- One of two links beside the elbow that join a prosthetic forearm to a cuff on the upper arm. 300 a year.
- Datum: elbow axis; X runs up the upper arm.
- Pivot: 8 mm steel pin on the axis.
- Stop: a 3 mm hardened pin fixed to the forearm, 9 mm from the axis on the wrist side. It lies at 180 degrees from X with the arm straight, and the link must stop on it at -15 and 130 degrees of flexion (165 and 310 degrees from X).
- Cuff: two M3 threads at X 46 and 60.
- A 30 mm round cap covers the joint on the outside, and a spring washer of 14 mm presses from the inside.
- Worst load: 5 N m against either stop, all on one link.
- Sweat, and daily movement.

This is a flat lever with a built-in stop, so I cut it from 2 mm stainless 304 sheet and blacken it. Sweat rules out plain steel.

The stop pin takes 5,000 / 9 = 556 N, or 93 MPa on 3 x 2 mm of slot end. The bar is 14 mm wide: 5 N m gives about 78 MPa across a screw hole, well under the sheet's yield of some 200 MPa.

The eye has a radius of 13 mm, so it hides under the 30 mm cap. It leaves 2.3 mm of metal outside the slot and about 3 mm between slot and pivot hole. The slot is 3.4 mm wide for the 3 mm pin. I end its centre line 1 degree short at both ends, because that play lets the pin travel about 1 degree further. A 10 mm fillet leads the eye into the bar.

CAD program (OpenSCAD, mm):

```openscad
// Side link.

$fn = 96;

CLEAR_3 = 3.4;
ELBOW_RANGE = [-15, 130];
BAR_T = 2;
BAR_W = 14;
BAR_EYE_R = 13;
BAR_SCREWS = [46, 60];
ELBOW_STOP_R = 9;
BAR_SLOT_W = 3.4;
PIVOT_D = 8;
BAR_FILLET_R = 10;

BAR_SLOT = [180 + ELBOW_RANGE[0] + 1, 180 + ELBOW_RANGE[1] - 1];

function polar(radius, angle) = radius * [cos(angle), sin(angle)];

module arc_slot(radius, arc, width) {
    steps = 60;
    step = (arc[1] - arc[0]) / steps;
    polygon(concat(
        [for (i = [0:steps]) polar(radius + width / 2, arc[0] + i * step)],
        [for (i = [0:steps]) polar(radius - width / 2, arc[1] - i * step)]
    ));
    for (a = arc)
        rotate(a) translate([radius, 0]) circle(d = width);
}

// A flat bar along X with an eye round the elbow axis.
module eye_bar(radius, width, length) {
    offset(r = -BAR_FILLET_R) offset(delta = BAR_FILLET_R) {
        circle(radius);
        hull()
            for (x = [0, length])
                translate([x, 0]) circle(d = width);
    }
}

linear_extrude(BAR_T)
    difference() {
        eye_bar(BAR_EYE_R, BAR_W, BAR_SCREWS[1]);
        arc_slot(ELBOW_STOP_R, BAR_SLOT, BAR_SLOT_W);
        circle(d = PIVOT_D + 0.3);
        for (s = BAR_SCREWS)
            translate([s, 0]) circle(d = CLEAR_3);
    }
```
